- 300 a year are needed of the cushion that ends a robot's turn about its upright axis, in both directions.
- It sits on a fixed cast post. Measured from the axis, the post reaches from 142 to 152.5 mm; it is 26 mm long across that direction and 16 mm high, with 2 mm corners and 1° of draft. A 1.2 mm blend runs round its foot.
- A disc of 138 mm radius turns beside it. Its lug is 20 mm wide with flat, parallel sides, reaches to 165 mm, and passes from 2 to 18 mm above the post's foot. Blends of 6 mm join it to the disc and its tip is round, so the sides are flat from 143 to 155 mm.
- The lug must touch when its centre line is 13° from the post's, on either side.
- The drive can push with 266 N m. The controller slows the turn ahead of the stop, which isn't made for a crash at full speed.
- Coolant mist and dust. It should come off for replacement without tools.

At about 146 mm from the axis, 266 N m is 1,820 N, and it can come from either side. A moulded sleeve of polyether polyurethane rubber, 92 Shore A, round the post serves both; the polyester kind would break down in the coolant's water. Its hole follows the post's draft and is 0.2 mm smaller all round, so it holds by its own stretch and needs no screw. A square lower edge would ride on the 1.2 mm blend at the post's foot and hold the sleeve up to 1.2 mm off its seat. So the hole has a 1.2 mm chamfer there, which leaves 1 mm of rubber at the thinnest place.

The lug arrives at an angle, so a square end would take the load on one edge. I slope each end to lie parallel with the lug's side at 13°. That gives a face about 12 mm long, of which the lug covers 14 mm in height: about 11 MPa once the 1 mm rounded edges have flattened. The lug's 6 mm blend meets the inner corner first, about 0.3° early, and sinks in 0.7 mm before the flats touch. Between post and face there are 9 to 11 mm of rubber to squeeze.

The inner side is an arc of 140 mm radius, 2 mm clear of the disc. The outside has half a degree of draft.

The model, in build123d:

```python
"""J1 buffer; J1 is the robot's upright axis. The origin is in the middle of the post's foot, 147.25 mm from that axis, and x points away from the axis."""

from build123d import *

DRAFT = 1  # of the cast post, and so of the hole; the outside has half of it
BUFFER_GRIP = 0.2
STOP_ANGLE, STOP_FACE, STOP_BACK, STOP_H = 167, (140, 152), 155, 16  # J1's buffer: where the lug meets it, along the lug from and to, its back and height
STOP_POST = (142, 152.5, 13)
STOP_ROOT = 1.2  # the blend round the post's foot, and the chamfer that clears it
DISC_R = 138
LUG_HALF = 10
LUG_BLEND = 6


def outline(points, blend=0):
    with BuildSketch() as shape:
        with BuildLine():
            Polyline(*points, close=True)
        make_face()
        if blend:
            fillet(shape.vertices(), blend)
    return shape.sketch


def rounded(x0, x1, y0, y1, r):
    return outline([(x0, y0), (x1, y0), (x1, y1), (x0, y1)], r)


def mirrored(points, flip="x"):
    """One half of an outline, followed by its mirror image."""
    return points + [(-u, v) if flip == "x" else (u, -v) for u, v in points[::-1]]


def put(shape, *places, mode=Mode.ADD):
    with Locations(*places or [Pos()]):
        add(shape, mode=mode)


def cut(shape, *places):
    put(shape, *places, mode=Mode.SUBTRACT)


def stop_post(inset=0):
    front, back, half = STOP_POST
    return rounded(front + inset, back - inset, inset - half, half - inset, 2)


POST_X = sum(STOP_POST[:2]) / 2
FROM_POST = Pos(-POST_X, 0)  # the robot's upright axis, seen from the middle of the post


def buffer_hole():
    with BuildPart() as hole:
        extrude(FROM_POST * stop_post(BUFFER_GRIP), STOP_H, taper=DRAFT)
    return hole.part


inner, outer = ((Rot(0, 0, 180 - STOP_ANGLE) * Pos(along, -LUG_HALF)).position for along in (DISC_R - LUG_BLEND, STOP_FACE[1]))
with BuildPart() as buffer:
    with BuildSketch() as plan:
        with Locations(FROM_POST):
            add(outline(mirrored([(STOP_BACK, STOP_POST[2]), (outer.X, outer.Y), (inner.X, inner.Y)], "y")))
            Circle(STOP_FACE[0], mode=Mode.SUBTRACT)
        fillet(plan.vertices(), 1)
    extrude(amount=STOP_H, taper=DRAFT / 2)
    cut(buffer_hole())
    chamfer(buffer.faces().sort_by(Axis.Z)[0].inner_wires()[0].edges(), STOP_ROOT)

result = buffer.part
```
